- Presses eight speed controllers against the cooled wall of a sealed housing and carries the circuit boards above.
- Datum: centre of the controller pattern, mm.
- Four posts at (±62, ±32), 10 across, M3 threads 6 deep, tops 6.8 above the wall.
- Controllers, 26 x 45 x 6, taped to the tray at x ±13.5 and ±40.5, y ±23.5, on a 1 mm soft pad.
- Their leads leave at y ±46 and rise at y ±52; keep that space open.
- Standoffs with 6 mm M3 studs pass through the tray into the posts.
- Dry air, warm.
- 40 a year.

Controller and pad stand 7 mm high against posts of 6.8 mm, so a plate screwed down on the posts would give a 0.2 mm squeeze with no springs, if it stayed flat. On a pad it would not. Even a very soft one, at 0.01 MPa, pushes back with 94 N over the eight controllers' 9360 mm². As a beam of 124 mm between the posts, 76 x 2 mm in section, the plate would bow 5 x 94 x 124³ / (384 x 70 000 x 50.7) = 0.66 mm, over three times the squeeze, so the middle controllers would be hardly pressed and might overheat. The pad's designer is therefore asked to replace it with electrically insulating thermal putty of a non-slumping grade, laid 1 mm thick under each controller: it flows down to the 0.8 mm gap and then needs no pressure. The tray's shape stays the same.

The plate is 2 mm thick, which leaves 4 mm of each standoff's stud in its post. At 136 x 76 mm it extends 6 mm past the hole centres and stops 8 mm short of the controllers' outer ends, so their leads rise freely. Four 3.4 mm holes clear the studs. Two slots of 40 x 14 mm lie along the middle.

Heat leaves through the putty, so the tray needs no fins. It is laser-cut from 5052 sheet with no bends, which needs no tooling for 40 a year, then tumbled.

The model, in CadQuery:

```python
"""Board tray. Presses the speed controllers into their thermal putty, and carries the boards; the leads pass its long sides."""

import cadquery as cq

BOARD_POSTS = [(a * 62, b * 32) for a in (1, -1) for b in (1, -1)]
BOARD_TRAY_T = 2
ESC_PITCH = (27, 47)
CLEAR = {2.5: 2.9, 3: 3.4, 4: 4.5, 5: 5.5, 6: 6.6}

tray = (
    cq.Workplane("XY")
    .rect(136, 76)
    .extrude(BOARD_TRAY_T)
    .edges("|Z")
    .fillet(6)
)
slots = (
    cq.Workplane("XY")
    .rarray(2 * ESC_PITCH[0], 1, 2, 1)
    .slot2D(40, 14)
    .extrude(BOARD_TRAY_T)
)
holes = (
    cq.Workplane("XY")
    .pushPoints(BOARD_POSTS)
    .circle(CLEAR[3] / 2)
    .extrude(BOARD_TRAY_T)
)

result = tray.cut(slots).cut(holes)
```
